- The underside of a push-along toy; it carries the axles and closes the hull from below.
- Measured forward from the tail (X), from the centre line (Y) and up from the road (Z).
- Two 3 mm steel rods at X 33 and 143, Z 20.5, threaded in from the side. Wheels are 41 mm across, from Y ±46.7 outward, and their hubs reach in to ±44.2.
- Body above, with screw bosses at (13, 0), (101.5, 0) and (177, ±48.5), and ledges at Z 30, Y ±56.3, X 74.5 and 102.5. The bosses are 5.5 mm across and end at Z 24 on the centre line and Z 31.5 at the front; their 2.6 mm screws have heads 4.9 mm across. A rim runs round the tail, with corners behind X 8, from Y ±58.6 outward.
- Side walls hinge on 3.6 mm pins at Y ±61.2, Z 20, with ends at X 66 and 111. The body covers the pins from above and from outside.
- Loads: 25 N at each end of the rear rod, 90 N sideways from one wheel, 50 N down on a pair of hinge pins.
- At least 12 mm clear of the road.
- Tools open in a straight line, without slides. 100,000 a year.

The hard part is an axle hole without a slide. I mould it as two halves side by side: an arch in the wheel well's wall, open downward, carries the load, and a cradle inside it, open upward, keeps the rod in. At 25 N the 1.5 mm wall sees 25 / (3 x 1.5) = 5.6 MPa, which suits injection-moulded ABS.

The floor is flat at Z 16.5 and slopes up at both ends. The slope would leave only about 0.25 mm of floor under the rear rod, so the rod lies in a rib 8.2 mm wide.

A hand on an open side wall pushes the sill down, far from any screw. Four clips, 9.5 mm wide, lap the body's ledges by 0.8 mm, and two beams, 1.1 mm thick and 8 mm high, join the sills beside the pin seats. The seats are rounded, open upward and outward: each carries its pin from below and on the inner side, and the body closes the rest. Screw heads sink into 7.2 mm wells.

CAD program (CadQuery, mm):

```python
"""Chassis."""

import math
import cadquery as cq


def tan(degrees):
    return math.tan(math.radians(degrees))


WALL = 1.5
SKIRT = 2.0  # outer wall of the body
RIB = 1.0
DRAFT, RIB_DRAFT = 1.0, 0.6
LEAN = 2.0  # of the hull's sides
SEAM = 0.5  # between chassis and body
EDGE = 0.6  # radius of the edges underneath
PLAY = 0.3  # on the diameter of every pin and axle
ACROSS = 80  # reaches past either side
WHEEL_R = 20.5  # all four come from one mould
AXLE_D = 3.0
REAR_AXLE, FRONT_AXLE = 33, 143
AXLE_Z = WHEEL_R
FLOOR = 16.5
BOW_CREASE, BOW_SLOPE, BOW_BLEND = 163.5, 21, 6
STERN_CREASE, STERN_SLOPE, STERN_BLEND = 45, 10.5, 50
SPINE = 43.5  # half the floor between the wheel wells
ARCH_TOP = 44.5
ARCHES = [(8.4, 15, 62, 30), (118, 6, 172.5, 21)]  # rear edge and its lean, front edge and its lean
CHASSIS_TAIL, TAIL_NOTCH_X, TAIL_NOTCH_Y = 4.9, 9.5, 57.1
SILL_NOTCH = 56
AXLE_NOTCH_L, AXLE_NOTCH_Y = 6, 41
CRADLE_L, CRADLE_T = 6.8, 2.1
TROUGH_W, TROUGH_R, TROUGH_Y = 8.2, 2.2, 40.6
FLOOR_RIB_H, FLOOR_RIB_Y, FLOOR_RIB_RUN = 2.8, 22, (46, 137)
BEAM_T, BEAM_H, BEAM_Y, BEAM_OUT = 1.1, 8, 59, 2.4  # cross beams between the side walls' pin seats
CLIP_W, CLIP_IN, CLIP_Z, CLIP_BARB, CLIP_LEAD, CLIP_GAP = 9.5, 6, 30, 0.8, 30, 0.1  # hang each sill on the body
KERB_H, KERB_T = 3, 2  # ties each clip to its beam and pin seat
WELL_D, WELL_MOUTH_R, RING_Z = 7.2, 1, 19.5
CLEAR_D = 3
NEST_D = 6.1
NEST = 1.2
SCREWS = [(101.5, 0, 22.5), (177, 48.5, 30), (177, -48.5, 30), (13, 0, 22.5)]  # x, y, height of the head's seat
HALF = 64.5
BODY_TAIL, TAIL_HALF = 6, 61.3
WING_X, CHEEK_X, LIP_X, MOUTH_Y = 196, 210.6, 207.8, 30
BODY_PLAN = [(BODY_TAIL, TAIL_HALF), (62, HALF), (140, HALF), (WING_X, 58.2), (WING_X, 42.8), (CHEEK_X, 39.4), (CHEEK_X, MOUTH_Y), (LIP_X, MOUTH_Y)]
BELT = 53
DECK = 32.5
STEP_Y = 57.9
STEP_UNDER = 23.3
DOOR_FROM = 68.5
DOOR_TO = 108.5
HINGE_Y = 61.2
HINGE_Z = 20
PIN_D, PIN_L = 3.6, 3
CLIP_X, BEAM_X = (DOOR_FROM + CLIP_IN, DOOR_TO - CLIP_IN), (DOOR_FROM - BEAM_OUT, DOOR_TO + BEAM_OUT)


def both(half):
    """A whole outline from its left half."""
    return [*half, *((x, -y) for x, y in reversed(half))]


def box(x0, x1, y0, y1, z0, z1):
    base = cq.Workplane("XY", origin=((x0 + x1) / 2, (y0 + y1) / 2, z0))
    return base.rect(abs(x1 - x0), abs(y1 - y0)).extrude(z1 - z0)


def tapered(x0, x1, y0, y1, z0, z1, lean, at=None):
    """A box whose walls lean in as it rises. The outline holds at the height at, or else at z0."""
    at = z0 if at is None else at
    length, width = abs(x1 - x0), abs(y1 - y0)
    low, high = (2 * (z - at) * tan(lean) for z in (z0, z1))
    return (
        cq.Workplane("XY", origin=((x0 + x1) / 2, (y0 + y1) / 2, z0))
        .rect(length - low, width - low)
        .workplane(offset=z1 - z0)
        .rect(length - high, width - high)
        .loft(ruled=True)
    )


def across(points, reach, inset=0):
    """A bar of that side view, moved in by inset, that reaches equally far to either side."""
    outline = cq.Workplane("XZ", origin=(0, reach, 0)).polyline(points).close()
    if inset:
        outline = outline.offset2D(-inset, "intersection")
    return outline.extrude(2 * reach)


def post(x, y, z0, z1, d, draft=DRAFT):
    """A round post or hole, d across at z0, that narrows toward z1."""
    ends = {z0: d / 2, z1: d / 2 - abs(z1 - z0) * tan(draft)}
    low, high = sorted(ends)
    return cq.Workplane(obj=cq.Solid.makeCone(ends[low], ends[high], high - low, cq.Vector(x, y, low)))


def floor_z(x):
    return FLOOR + max(0, x - BOW_CREASE) * tan(BOW_SLOPE) + max(0, STERN_CREASE - x) * tan(STERN_SLOPE)


def under_floor(rise=0):
    """All that lies below the floor, raised by rise."""
    outline = [(-50, -30), (260, -30), *((x, floor_z(x)) for x in (260, BOW_CREASE, STERN_CREASE, -50))]
    under = across(outline, 2 * ACROSS, -rise)
    for x, blend in ((BOW_CREASE, BOW_BLEND), (STERN_CREASE, STERN_BLEND)):
        under = under.edges(cq.selectors.NearestToPointSelector((x, 0, FLOOR))).fillet(blend - rise)
    return under


def wheel_wells(grow=0):
    """The room for the four wheels, grown all round."""
    wells = cq.Workplane("XY")
    for rear, rear_lean, front, front_lean in ARCHES:
        rear_edge = [(rear + (z - floor_z(rear)) * tan(rear_lean), z) for z in (ARCH_TOP, 0)]
        front_edge = [(front - (z - floor_z(front)) * tan(front_lean), z) for z in (0, ARCH_TOP)]
        wells = wells.union(across(rear_edge + front_edge, 2 * ACROSS, -grow).edges("|Y").fillet(2 + grow))
    spine = [(SPINE - grow + (z - FLOOR) * tan(DRAFT), z) for z in (-10, BELT)]
    outline = [*spine, *((-y, z) for y, z in reversed(spine))]
    return wells.cut(cq.Workplane("YZ", origin=(-250, 0, 0)).polyline(outline).close().extrude(500))


def floor_edges(part):
    """The edges round a solid's underside."""
    faces = [f for f in part.faces().vals() if f.normalAt().z < -0.9 and abs(f.Center().z - floor_z(f.Center().x)) < 0.5]
    edges = [e for f in faces for e in f.Edges()]
    return [e for e in edges if sum(e.isSame(other) for other in edges) == 1]


def axle_arch(x):
    """Side view of the notch whose crown bears on an axle."""
    outline = [(x - AXLE_NOTCH_L / 2, FLOOR - 1), (x + AXLE_NOTCH_L / 2, FLOOR - 1), (x + AXLE_NOTCH_L / 2 - 0.1, floor_z(x) + 0.8),
               (x + 1, AXLE_Z + 1.2), (x - 1, AXLE_Z + 1.2), (x - AXLE_NOTCH_L / 2 + 0.1, floor_z(x) + 0.8)]
    return (
        cq.Sketch()
        .push([(x, AXLE_Z)])
        .circle((AXLE_D + PLAY) / 2)
        .reset()
        .polygon([*outline, outline[0]])
        .clean()
    )


def open_seat(plane, centre, d, length=10):
    """Outline of a half-round seat for a pin, open up, with flanks that lead the pin in."""
    u, v = centre
    r, flare = d / 2, length * tan(3)
    return (
        plane.moveTo(u - r, v)
        .threePointArc((u, v - r), (u + r, v))
        .lineTo(u + r + flare, v + length)
        .lineTo(u - r - flare, v + length)
        .close()
    )


def trough(reach, inset=0):
    """The rib in which the rear axle lies."""
    foot, top = TROUGH_W / 2, TROUGH_W / 2 + 10 * tan(4)
    outline = [(REAR_AXLE - foot, FLOOR), (REAR_AXLE + foot, FLOOR), (REAR_AXLE + top, FLOOR + 10), (REAR_AXLE - top, FLOOR + 10)]
    return across(outline, reach, inset).edges("|Y").fillet(TROUGH_R - inset)


def clip_faces():
    """Where a sill clip has the outer face of its stem, under the barb, and the tip of the barb."""
    riser = STEP_Y - WALL - (CLIP_Z - STEP_UNDER - WALL) * tan(DRAFT)
    return SILL_NOTCH + (CLIP_Z + CLIP_GAP - FLOOR - WALL) * tan(RIB_DRAFT), riser + CLIP_BARB


def clip_bar(x, side, outline):
    """A bar of that front view, as wide as a sill clip."""
    bar = cq.Workplane("YZ", origin=(x - CLIP_W, 0, 0)).polyline([(side * y, z) for y, z in outline]).close().extrude(2 * CLIP_W)
    return bar.intersect(tapered(x - CLIP_W / 2, x + CLIP_W / 2, -ACROSS, ACROSS, FLOOR, DECK + 1, DRAFT))


plan = both([(CHASSIS_TAIL - SKIRT - SEAM - (floor_z(CHASSIS_TAIL) - FLOOR) * tan(LEAN), TAIL_HALF - 0.2), *BODY_PLAN[1:]])
room = box(-10, 230, -ACROSS, ACROSS, 0, BELT + 10).cut(under_floor(WALL)).cut(wheel_wells(WALL))

# The pan, with four wheel wells and a notch in each sill
hull = [
    cq.Wire.makePolygon([(x, y, z) for x, y in plan], close=True)
    .offset2D(-(SKIRT + SEAM + (z - FLOOR) * tan(LEAN)), "intersection")[0]
    for z in (FLOOR - 1, BELT)
]
chassis = cq.Workplane(obj=cq.Solid.makeLoft(hull, True)).cut(under_floor()).cut(wheel_wells())
for side in (1, -1):
    chassis = chassis.cut(box(DOOR_FROM, DOOR_TO, side * SILL_NOTCH, side * ACROSS, 0, BELT))
chassis = chassis.newObject(floor_edges(chassis)).fillet(EDGE)

# Rib for the rear axle, and a tower for each screw
rib = trough(TROUGH_Y).faces("|Y").edges().fillet(EDGE)
chassis = chassis.union(rib).cut(room).cut(trough(TROUGH_Y - WALL, WALL))
towers = cq.Workplane("XY")
for x, y, seat in SCREWS:
    towers = towers.union(post(x, y, FLOOR, seat + WALL, WELL_D + 2 * WALL))
    towers = towers.union(post(x, y, seat + WALL, seat + WALL + NEST, NEST_D + 2 * RIB))
towers = towers.cut(under_floor(WALL / 2)).cut(wheel_wells(WALL / 2))
x, y, seat = SCREWS[-1]
ring = post(x, y, seat + WALL, RING_Z, WELL_D + 2 * WALL - 0.2).intersect(under_floor(WALL / 2))
ring = ring.faces("<Z").edges().fillet(EDGE)
chassis = chassis.union(ring).union(towers)
for x, y, seat in SCREWS:
    chassis = chassis.cut(post(x, y, FLOOR - 1, seat, WELL_D))
    chassis = chassis.cut(cq.Workplane("XY", origin=(x, y, seat - 1)).circle(CLEAR_D / 2).extrude(WALL + 2))
    chassis = chassis.cut(post(x, y, seat + WALL + NEST, seat + WALL, NEST_D, 5))
chassis = chassis.edges(cq.selectors.NearestToPointSelector((*SCREWS[0][:2], FLOOR))).fillet(WELL_MOUTH_R)

# Low ribs on the floor
for side in (1, -1):
    y = side * FLOOR_RIB_Y
    chassis = chassis.union(tapered(*FLOOR_RIB_RUN, y - RIB / 2, y + RIB / 2, FLOOR + WALL / 2, FLOOR + WALL + FLOOR_RIB_H, RIB_DRAFT, at=FLOOR + WALL))

# Two beams run from sill to sill, beside the side walls' pins
for x in BEAM_X:
    chassis = chassis.union(tapered(x - BEAM_T / 2, x + BEAM_T / 2, -BEAM_Y, BEAM_Y, FLOOR + WALL / 2, FLOOR + WALL + BEAM_H, RIB_DRAFT, at=FLOOR + WALL))

for side in (1, -1):
    # Each axle end bears in a notch of the well's wall, and a cradle inside keeps it there
    for x in (REAR_AXLE, FRONT_AXLE):
        cradle = tapered(x - CRADLE_L / 2, x + CRADLE_L / 2, side * (AXLE_NOTCH_Y - CRADLE_T), side * (AXLE_NOTCH_Y + 0.3),
                         FLOOR + WALL / 2 + 0.5, AXLE_Z + 1.4, DRAFT)
        plane = cq.Workplane("XZ", origin=(0, side * AXLE_NOTCH_Y, 0))
        chassis = chassis.union(cradle)
        chassis = chassis.cut(open_seat(plane, (x, AXLE_Z), AXLE_D + PLAY).extrude(side * 4))
        notch = cq.Workplane("XZ", origin=(0, side * AXLE_NOTCH_Y, 0)).placeSketch(axle_arch(x)).extrude(-side * 4)
        chassis = chassis.cut(notch)
    # Seats for the side walls' pins, open upward and outward
    for x in (DOOR_FROM - PIN_L, DOOR_TO):
        chassis = chassis.union(box(x, x + PIN_L, side * (SILL_NOTCH - WALL), side * (HINGE_Y + 0.6), FLOOR + WALL, HINGE_Z))
    plane = cq.Workplane("YZ", origin=(DOOR_FROM - PIN_L, 0, 0))
    chassis = chassis.cut(open_seat(plane, (side * HINGE_Y, HINGE_Z), PIN_D + PLAY, 1).extrude(DOOR_TO - DOOR_FROM + 2 * PIN_L))
    # Two clips on the edge of the notch hook over the body's riser, so the sill can't drop from the pins
    (stem, tip), barb = clip_faces(), CLIP_Z + CLIP_GAP
    clip = [(SILL_NOTCH - WALL - 0.1, FLOOR + WALL), (SILL_NOTCH, FLOOR + WALL), (stem, barb), (tip, barb), (tip, barb + 0.4),
            (tip - (DECK - barb - 0.4) * tan(CLIP_LEAD), DECK), (stem - WALL + 0.1, DECK)]
    for x, beam in zip(CLIP_X, BEAM_X):
        kerb = tapered(beam, x + math.copysign(CLIP_W / 2 - 0.3, x - beam), side * (SILL_NOTCH - KERB_T - 0.1), side * (SILL_NOTCH - 0.1),
                       FLOOR + WALL, FLOOR + WALL + KERB_H, DRAFT)
        chassis = chassis.union(clip_bar(x, side, clip)).union(kerb)
    # Room for the corner of the body's rim
    chassis = chassis.cut(tapered(0, TAIL_NOTCH_X, side * TAIL_NOTCH_Y, side * ACROSS, FLOOR, BELT, -DRAFT, at=floor_z(CHASSIS_TAIL)))

result = chassis
```
